- Earth point of an open transformer in a control cabinet: it bonds the steel core to the protective wire, with a second connection for earthing the output.
- Both wires end in insulated push-on receptacles for 6.3 x 0.8 mm flat tabs. Each is 8.4 mm wide and 24 mm long, and at its mouth reaches up to 2.7 mm from either face of the tab. They are pushed on from above by hand.
- It sits on the core's vertical end face, which is bare steel. Datum: the top edge of that face, 22.5 mm behind the core's middle.
- Free room from the datum: 10 mm to each side, 21 mm down the face to a weld seam, 27 mm up and 10 mm outward. The core's flat top is free beside it.
- The core is later varnished and baked; the contacts can be masked.
- Dry cabinet air at 40 °C, warmer at the core.
- Yearly need: 20,000.

Two standard flat tabs and a plate to weld are all this part needs, so one 0.8 mm strip makes it in a progressive die. The strip is already galvanised, so no plating step follows. The blades are masked during varnishing to keep their contact faces bare.

The plate is 17 mm wide and laps the end face by 10 mm. It is welded there, which bonds it to the core and leaves 11 mm down to the seam.

The blades stand at 8.5 mm pitch, so two 8.4 mm receptacles just fit side by side. Each blade is 6.3 mm wide and 8 mm long, with bevelled corners to lead the receptacle on and a 1.65 mm hole for its detent.

Both lean 20° inward on a 1 mm inside radius. Over a 24 mm receptacle that brings the wire 24 x sin 20° = 8 mm in over the core. The lean also tips the receptacle's inner edge down, so the bend starts 2 mm above the core. That leaves about 1.4 mm under the receptacle.

The part in build123d (millimetres):

```python
"""Earth tab. Two flat tabs 6.3 x 0.8, DIN 46244, on a plate that laps the core's end."""

from build123d import *

TAB_W, TAB_T, TAB_L, TAB_HOLE, TAB_LEAD = 6.3, 0.8, 8, 1.65, 0.9  # flat tab 6.3 x 0.8, DIN 46244; no coined bevel
PUNCH_R = 0.4
EARTH_W = 17
EARTH_LAP = 10
EARTH_NECK = 2
EARTH_PITCH = 8.5
EARTH_LEAN = 20
EARTH_R = 1


def blade(y, z):
    """Corners of a flat tab that stands on (y, z), from +y round to -y."""
    side = [(TAB_W / 2, 0), (TAB_W / 2, TAB_L - TAB_LEAD), (TAB_W / 2 - TAB_LEAD, TAB_L)]
    return [(y + a, z + b) for a, b in side] + [(y - a, z + b) for a, b in side[::-1]]


hinge = Axis((-EARTH_R, 0, EARTH_NECK), (0, -1, 0))
with BuildPart() as tab:
    with BuildSketch(Plane.YZ) as plate:
        with Locations((0, -EARTH_LAP)):
            Rectangle(EARTH_W, EARTH_LAP + EARTH_NECK - 1, align=(Align.CENTER, Align.MIN))
        fillet(plate.vertices(), PUNCH_R)
        with GridLocations(EARTH_PITCH, 0, 2, 1):
            Rectangle(TAB_W, 2 * EARTH_NECK)
    extrude(amount=TAB_T)
    with BuildSketch(Plane.XY.offset(EARTH_NECK)), GridLocations(0, EARTH_PITCH, 1, 2):
        Rectangle(TAB_T, TAB_W, align=(Align.MIN, Align.CENTER))
    revolve(axis=hinge, revolution_arc=EARTH_LEAN)
    leaning = Plane(Pos(hinge.position) * Rot(0, -EARTH_LEAN, 0) * Pos(EARTH_R, 0, 0) * Plane.YZ.location)
    with BuildSketch(leaning), GridLocations(EARTH_PITCH, 0, 2, 1):
        Polygon(*blade(0, 0), align=None)
        with Locations((0, TAB_L / 2)):
            Circle(TAB_HOLE / 2, mode=Mode.SUBTRACT)
    extrude(amount=TAB_T)

result = tab.part
```
